- Carries one trunnion of a small air cylinder that swings as it works a gripper's fingers. A separate half of the opposite hand holds the other trunnion.
- Datum: trunnion axis and the cylinder's mid-plane.
- Cylinder: 19 mm square collar round the trunnions, which are 4 mm in diameter, part of the body, and end 12.7 mm from the mid-plane.
- Bush for the trunnion: 5.5 mm outside, 3 mm long.
- Mounting: a vertical steel plate, 24 mm behind the axis and 4 mm thick. M3 countersunk screws come through it from the far side, 4 mm from the mid-plane, 1.5 mm below and 7 mm above the axis.
- Load: up to 70 N on this half, up or down.
- 200 a year.

Because the trunnions cannot be taken out, the bracket has to close on them from both sides. This half slides on endways and stops 0.5 mm short of the mid-plane, so the pair never jam against each other before their screws are tight.

It is an L, milled from 6061-T6. The cheek is 3 mm thick, the length of the bush, and its inner face stands 9.7 mm out, 0.2 mm clear of the collar. It tapers from a foot 20 mm high to a 6 mm radius round the bore.

The foot is 8 mm thick and threaded right through, so each M3 x 10 has 6 mm of thread beyond the plate. It reaches from 6 mm below the axis to 14 above, to surround both screws. At 70 N and 24 mm the foot sees 1.7 N m, which pulls the worse screw with about 115 N.

CAD program (build123d, mm):

```python
"""Bracket right."""

from math import atan2, cos, sin
from build123d import *

BUSH_D = 5.5
PIVOT_OUT = 24
CHEEK_T, CHEEK_IN, CHEEK_R, BRACKET_H, BRACKET_FOOT, BRACKET_GAP = 3, 9.7, 6, 20, 8, 1
BRACKET_SCREW_Y, BRACKET_SCREW_Z = 4, (-1.5, 7)
UP = (Align.CENTER, Align.CENTER, Align.MIN)
X = Vector(1, 0, 0)
Z = Vector(0, 0, 1)


def boss(d, length, at=(0, 0, 0), way=Z, mode=Mode.ADD):
    with Locations(Plane(at, z_dir=way)):
        Cylinder(d / 2, length, align=UP, mode=mode)


def hole(d, depth, at=(0, 0, 0), way=Z):
    boss(d, depth, at, way, Mode.SUBTRACT)


def block(xs, ys, zs, mode=Mode.ADD):
    with Locations([(min(xs), min(ys), min(zs))]):
        Box(abs(xs[1] - xs[0]), abs(ys[1] - ys[0]), abs(zs[1] - zs[0]), align=Align.MIN, mode=mode)


def ear_outline(radius, near, far):
    """Two corners joined by tangents to a round end about the origin, counter-clockwise from near to far."""
    def touch(corner, way):
        a = atan2(corner[1], corner[0]) + way * atan2((corner[0] ** 2 + corner[1] ** 2 - radius ** 2) ** 0.5, radius)
        return radius * cos(a), radius * sin(a)

    with BuildSketch() as outline:
        with BuildLine():
            flanks = Polyline(touch(near, -1), near, far, touch(far, 1))
            TangentArc(flanks @ 1, flanks @ 0, tangent=flanks % 1)
        make_face()
    return outline.sketch


def bracket_outline():
    return ear_outline(CHEEK_R, (-PIVOT_OUT, BRACKET_H - CHEEK_R), (-PIVOT_OUT, -CHEEK_R))


BRACKET_W = CHEEK_IN + CHEEK_T


def make_bracket_left():
    """Half of a trunnion bracket: origin on the pivot, y up, the cheek's outer face at z = BRACKET_W."""
    outline = bracket_outline()
    with BuildPart() as part:
        extrude(outline, BRACKET_W, dir=Z)
        split(bisect_by=Plane.XY.offset(BRACKET_GAP / 2))
        block((BRACKET_FOOT - PIVOT_OUT, CHEEK_R), (-BRACKET_H, BRACKET_H), (0, CHEEK_IN), Mode.SUBTRACT)
        Hole(BUSH_D / 2)
        for z in BRACKET_SCREW_Z:
            hole(3, BRACKET_FOOT, (-PIVOT_OUT, z, BRACKET_SCREW_Y), X)
    return part.part


left = make_bracket_left()
with BuildPart() as part:
    add(left)
    mirror(about=Plane.XY, mode=Mode.REPLACE)

result = part.part
```
